- Joins a robot's tail connector to its body, so that the connector can fold up 90 degrees but never drop below straight.
- Datum: a fixed 12 mm pin between two cheeks 12.4 mm apart. A floor lies 15 mm below the pin and ends 16 mm behind it; the front wall is 18 mm ahead.
- Connector: 80 mm round. Its front face has a slot 12.2 x 40 mm, 3 mm deep, and two M6 screws, 8 mm above and below the pin's height, that reach 13 mm past the slot's floor.
- Glands stand 17 mm out of that face. Folded up, they must clear the body's top, 82 mm above the pin. The lifting eye stands 8.5 mm out past the face, and must clear an arm on that top, 92 mm above the pin.
- A filling valve on the body's rear lies in the folded link's way: 61 mm above the pin, it reaches to 16 mm ahead of it.
- The robot (78 kg) hangs from an eye 60 mm above the link's line. Count twice its weight.
- Sewage. 20 a year.

Glands and body top use up 17 + 82 = 99 mm in the folded position. The connector's face therefore sits 108 mm from the pin, which leaves 9 mm, and the link runs 3 mm further into the slot. Eye and arm use up 8.5 + 92 = 100.5 mm, so the least gap above the body's top is theirs, 7.5 mm. The folded link's upper edge stands 15 mm ahead of the pin, 1 mm clear of the filling valve.

Hanging is the worst load: 1.53 kN x 60 mm = 92 N m. The link is a 12 x 30 mm bar, so it bends with 51 MPa. At the connector the upper screw takes about 4.6 kN, within an M6.

The end round the pin has a 14 mm radius and turns 1 mm clear of the floor. Behind it the lower edge drops to 15 mm and lies on the floor: that heel is the stop at straight. Hanging presses it down: it touches from 8 to 16 mm behind the pin, so 92 N m on a lever of about 12 mm puts some 7.7 kN on heel and pin. On 8 x 12 mm that is 80 MPa, which stainless 304 bears. The 14 mm bore takes a plain bush on the 12 mm pin, so stainless doesn't run on stainless. With the pull added it carries 7.8 kN on 12 x 12 mm, so it must be a bush rated for at least 54 MPa at rest. Plain acetal is too soft for that; a wrapped bronze bush with a PTFE lining bears it and fits the same bore.

All this is one outline in 12 mm stainless 304, milled, with two M6 threads in its end.

The part in CadQuery (millimetres):

```python
"""Fold link. The pin lies at the origin; the heel rests on the clevis's floor."""

import cadquery as cq

LEAD_IN = 0.4
FOLD_PIN = 12
FOLD_L = 108
FOLD_HALF = 6
FOLD_H = 15
SIDES = (1, -1)


def tapped(m, pitch, depth):
    """Blind threads along -y from the link's end, drilled three pitches deeper."""
    core, mouth = m - pitch, FOLD_L + 3
    end = mouth - depth - 3 * pitch
    return (
        cq.Workplane("XY")
        .polyline([
            (0, mouth),
            (m / 2, mouth),
            (m / 2, mouth - depth),
            (core / 2, mouth - depth),
            (core / 2, end),
            (0, end - 0.18 * core),
        ])
        .close()
        .revolve(360, (0, 0), (0, 1))
    )


link = (
    cq.Workplane("YZ")
    .workplane(offset=-FOLD_HALF)
    .moveTo(0, 1 - FOLD_H)
    .lineTo(8, -FOLD_H)
    .lineTo(FOLD_L + 3, -FOLD_H)
    .lineTo(FOLD_L + 3, FOLD_H)
    .lineTo(8, FOLD_H)
    .lineTo(0, FOLD_H - 1)
    .threePointArc((1 - FOLD_H, 0), (0, 1 - FOLD_H))
    .close()
    .moveTo(0, 0)
    .circle((FOLD_PIN + 2) / 2)
    .extrude(2 * FOLD_HALF)
)
link = link.faces(">X").edges(cq.selectors.RadiusNthSelector(0)).chamfer(LEAD_IN)

thread = tapped(6, 1, 14.5)
for s in SIDES:
    link = link.cut(thread.translate((0, 0, s * 8)))

result = link
```
